This part carries a chair's back and reclines 16 degrees with it. Points are (forward, up) in mm from the lift socket's mouth. It turns on a 9.8 mm pin at (22, 60), outside a fixed housing 66 mm wide whose bearing flanges stand 1.3 mm proud each side. The housing's floor starts 54 mm behind the datum. Two more 9.8 mm pins cross it: at (-52, 68) for seat rails, whose inner faces are 44 mm from centre, and at (98, 49.5) for a spring pulling down with 3.4 kN. The back's steel bar, 60 × 12 mm, lies at height 1, with M8 threads 81 mm behind, 18 either side, and 149 behind on centre. A 10 mm lever rod at (29, 43.5) leaves on the right. A 10 mm lock rod at (-40, 25) leaves on the left; its right tip must hold the part upright against a sitter's 160 Nm, and reclined against the spring's 258 Nm (3.4 kN at 76 mm) when nobody leans on the back. 20,000 a year.

Two side arms and a floor for the bar make a channel, so it is folded from 3 mm S355 in a progressive die. It is 75.4 mm wide outside. That leaves 0.4 mm of play at each bearing flange and 6.3 mm to each rail.

The floor runs from 165 to 64 mm behind the datum, short of the housing, with three 9 mm holes for the bar's bolts. The arms alone run on forward, past the spring's pin.

The right arm has two 11 mm holes for the lock rod, 71 mm from the pivot and 16 degrees apart. There the spring's 258 Nm, the greater load, becomes 3.6 kN, or 121 MPa in bearing, and about 9 mm of steel is left between the holes. Curved slots 13 mm wide let the arms swing past the lever rod on the right and the lock rod on the left.

CAD program (CadQuery, mm):

```python
"""Back carrier."""

import math

import cadquery as cq

SHEET = 3
PIN_HOLE = 10
BACK_PIVOT = (22, 60)
COUPLING = (-52, 68)
NOSE = (98, 49.5)
LEVER = (29, 43.5)
LOCK = (-40, 25)
RECLINE = 16
CARRIER_W = 75.4
CARRIER_Z = -2
RAIL_Z = 92
CARRIER_SIDE = [(-165, CARRIER_Z), (-165, 22, 8), (-62, 83, 14), (22, 75, 60), (111, 61, 12), (111, 36, 12), (0, 7, 30), (-64, 7, 2), (-64, CARRIER_Z)]
LEVER_D = 10
BAR_BOLTS = [(-18, -81), (18, -81), (0, -149)]


def rounded(corners):
    """A polygon through (x, y) or (x, y, corner radius)."""
    points = [c[:2] for c in corners]
    shape = cq.Sketch().polygon(points + points[:1])
    for x, y, *radius in corners:
        if radius:
            shape = shape.vertices(cq.selectors.NearestToPointSelector((x, y, 0))).fillet(radius[0]).reset()
    return shape


def swung(point, angle, outward=0):
    """Where a point of the mechanism goes when it turns about the back's pivot, moved outward from the pivot."""
    dx, dy = point[0] - BACK_PIVOT[0], point[1] - BACK_PIVOT[1]
    radius = math.hypot(dx, dy) + outward
    direction = math.atan2(dy, dx) + math.radians(angle)
    return (BACK_PIVOT[0] + radius * math.cos(direction), BACK_PIVOT[1] + radius * math.sin(direction))


def swing_slot(point, angle, width):
    r = width / 2
    return (
        cq.Workplane("YZ")
        .moveTo(*swung(point, 0, r))
        .threePointArc(swung(point, angle / 2, r), swung(point, angle, r))
        .tangentArcPoint(swung(point, angle, -r), relative=False)
        .threePointArc(swung(point, angle / 2, -r), swung(point, 0, -r))
        .tangentArcPoint(swung(point, 0, r), relative=False)
        .close()
    )


def channel(width, floor, side):
    """A sheet U along y, open upward, with its walls cut to a side outline."""
    section = cq.Workplane("XZ", origin=(0, 0, floor + RAIL_Z))
    outer = section.rect(width, 2 * RAIL_Z).extrude(200, both=True).edges("|Y").fillet(2 * SHEET)
    inner = (
        section.rect(width - 2 * SHEET, 2 * (RAIL_Z - SHEET))
        .extrude(200, both=True)
        .edges("|Y")
        .fillet(SHEET)
    )
    outline = cq.Workplane("YZ").placeSketch(rounded(side)).extrude(width, both=True)
    return outer.cut(inner).intersect(outline)


carrier = channel(CARRIER_W, CARRIER_Z, CARRIER_SIDE)
carrier = carrier.cut(
    cq.Workplane("YZ")
    .pushPoints([BACK_PIVOT, COUPLING, NOSE])
    .circle(PIN_HOLE / 2)
    .extrude(CARRIER_W, both=True)
)

# the right arm lets the lever pass, and takes the lock rod's tip, upright or reclined
carrier = carrier.cut(swing_slot(LEVER, -RECLINE, LEVER_D + 3).extrude(CARRIER_W))
carrier = carrier.cut(
    cq.Workplane("YZ")
    .pushPoints([LOCK, swung(LOCK, -RECLINE)])
    .circle(LEVER_D / 2 + 0.5)
    .extrude(CARRIER_W)
)

# the left arm lets the lock rod pass
carrier = carrier.cut(swing_slot(LOCK, -RECLINE, LEVER_D + 3).extrude(-CARRIER_W))

carrier = carrier.cut(
    cq.Workplane("XY", origin=(0, 0, CARRIER_Z))
    .pushPoints(BAR_BOLTS)
    .circle(4.5)
    .extrude(SHEET)
)

result = carrier
```
